Two upright rails carry the interior of a wall-hung panelboard; this is the right one, 4,000 a year. Datum: centre of the cabinet's back; x right, y up, z outward, in mm.

It rests on nuts at z = 8 on two M8 studs, x = 99, y = ±650, under flange nuts of 17.9 diameter. Everything else is screwed on from the front with M4, at z = 28, x = 128:
- seven bus covers, y = 298 down to -152 at 75 pitch, each located by two windows, 4 x 11, 11 above and below its screw
- busbar tray: 341.2, -195.2
- lug base: -242, -300, -358
- neutral bridges: 436, 456, 582, 602
- brackets: 357, -211, -387, -403

Midway between neighbouring bus covers, on the same line, the rail has six plain 2.5 mm holes for hold-downs: y = 260.5 down to -114.5 at 75 pitch.

Mouldings fill the space inward of x = 110.5 from z = 11 to 28; wiring begins at x = 134. Cables pull the rail down with 1.7 kN, or lift it with 240 N at y = -351. Indoors.

The studs lie inboard at z = 8 and the screws outboard at z = 28, so the rail is a Z: a foot, a web and a top flange. The web's inner face at x = 112 clears the mouldings by 1.5 mm, and the foot is flat for 20 mm, enough for the 17.9 mm nut.

It is 2 mm galvanised DX51D, turret punched and bent on the brake. Twenty M4 threads are tapped straight into the flange: 2 / 0.7 gives nearly three turns, and the flange is too narrow for drawn collars. Fourteen bridges, pressed up 1.5 mm, enter the bus covers' windows and locate them without extra parts.

The 240 N lift acts 299 mm from the lower stud: 240 x 299 x 1,001 / 1,300 = 55 N m. Over 18 mm between flanges that is 3.1 kN, or 93 MPa on the 33 mm² left beside a screw hole. If one stud takes all the downward pull, it bears with 1,700 / (8 x 2) = 106 MPa.

The model, in FreeCAD:

```python
"""Right rail. Its origin is on the top flange, on the line of screws."""

import FreeCAD as App
import Part
from FreeCAD import Vector

SIDES = (-1, 1)
M4 = 4
STUD_X = 99
STUD_Y = 650
STUD_HOLE = 9.5
POLE, ROWS, STACK_Y = 25, 21, 73
MODULE = 3 * POLE
ROW_Y = [STACK_Y + POLE * (ROWS // 2 - i) for i in range(ROWS)]  # phases A, B, C in turn from the top
MODULE_Y = ROW_Y[1::3]
BRACKET_DY = 284
RAIL_OUT, RAIL_SCREW_X, RAIL_Z = 132.5, 128, 28
RAIL_L, RAIL_T, RAIL_WEB_X, RAIL_IN, RAIL_FOOT_Z = 1321, 2, 113, 90, 8
BRIDGE_L, BRIDGE_W, BRIDGE_H, BRIDGE_DY, HOLD_DOWN_D = 10.5, 3.5, 1.5, 11, 2.5
SUPPORT_Y = -395
SUPPORT_SCREW_PITCH = 16
BASE_EAR_DY = 268.2
MAINS_EAR_Y = (-242, -300, -358)
NEUTRAL_Y = 519
NEUTRAL_FIX = 73
INSULATOR_SCREW_PITCH = 20


def prism(points, direction):
    """Extrudes a polygon."""
    return Part.Face(Part.makePolygon(points + points[:1])).extrude(direction)


def fillet_along_y(shape, corners, radius):
    """Rounds the long edges that pass through corners given in x and z."""
    edges = [e for e in shape.Edges
             if any(e.CenterOfMass.distanceToPoint(Vector(x, 0, z)) < 0.01 for x, z in corners)]
    return shape.makeFillet(radius, edges)


def span(size, middle=0):
    return middle - size / 2, middle + size / 2


def holes(points, d, zs):
    """Cutters for round holes at points, between two heights."""
    return [Part.makeCylinder(d / 2, zs[1] - zs[0], Vector(x, y, zs[0])) for x, y in points]


BASE_EAR_Y, BRACKET_Y, SUPPORT_SCREW_Y = span(2 * BASE_EAR_DY, STACK_Y), span(2 * BRACKET_DY, STACK_Y), span(SUPPORT_SCREW_PITCH, SUPPORT_Y)
INSULATOR_Y = span(2 * NEUTRAL_FIX, NEUTRAL_Y)
NEUTRAL_EAR_Y = [y for middle in INSULATOR_Y for y in span(INSULATOR_SCREW_PITCH, middle)]
RAIL_TAP_Y = sorted((*MODULE_Y, *BASE_EAR_Y, *BRACKET_Y, *SUPPORT_SCREW_Y, *MAINS_EAR_Y, *NEUTRAL_EAR_Y))
HOLD_DOWN_Y = [y + MODULE / 2 for y in MODULE_Y[1:]]
BRIDGE_Y = [y - s * BRIDGE_DY for y in MODULE_Y for s in SIDES]
STUD_HOLES = [(STUD_X - RAIL_SCREW_X, s * STUD_Y) for s in SIDES]

# locates a bus cover
foot, top = BRIDGE_L / 2, BRIDGE_L / 2 - BRIDGE_H
bridge = prism([Vector(-BRIDGE_W / 2, y, z) for y, z in ((-foot, 0), (foot, 0), (top, BRIDGE_H), (-top, BRIDGE_H))],
               Vector(BRIDGE_W, 0, 0))

# folded sheet; the inside radius is one thickness
x_in, x_out = RAIL_IN - RAIL_SCREW_X, RAIL_OUT - RAIL_SCREW_X
web_in, web_out = span(RAIL_T, RAIL_WEB_X - RAIL_SCREW_X)
z_foot = RAIL_FOOT_Z - RAIL_Z
section = [(x_in, z_foot), (web_out, z_foot), (web_out, -RAIL_T), (x_out, -RAIL_T),
           (x_out, 0), (web_in, 0), (web_in, z_foot + RAIL_T), (x_in, z_foot + RAIL_T)]
rail = prism([Vector(x, -RAIL_L / 2, z) for x, z in section], Vector(0, RAIL_L, 0))
rail = fillet_along_y(rail, [(web_out, z_foot), (web_in, 0)], 2 * RAIL_T)
rail = fillet_along_y(rail, [(web_in, z_foot + RAIL_T), (web_out, -RAIL_T)], RAIL_T)

cutters = holes([(0, y) for y in RAIL_TAP_Y], M4, (-RAIL_T, 0))  # three threads: the flange is too narrow for collars
cutters += holes([(0, y) for y in HOLD_DOWN_Y], HOLD_DOWN_D, (-RAIL_T, 0))
cutters += holes(STUD_HOLES, STUD_HOLE, (-RAIL_Z, 0))
rail = rail.cut(cutters)
rail = rail.fuse([bridge.translated(Vector(0, y, 0)) for y in BRIDGE_Y])
rail = rail.cut([bridge.translated(Vector(0, y, -RAIL_T)) for y in BRIDGE_Y])

result = rail.removeSplitter()
Part.show(result)
```
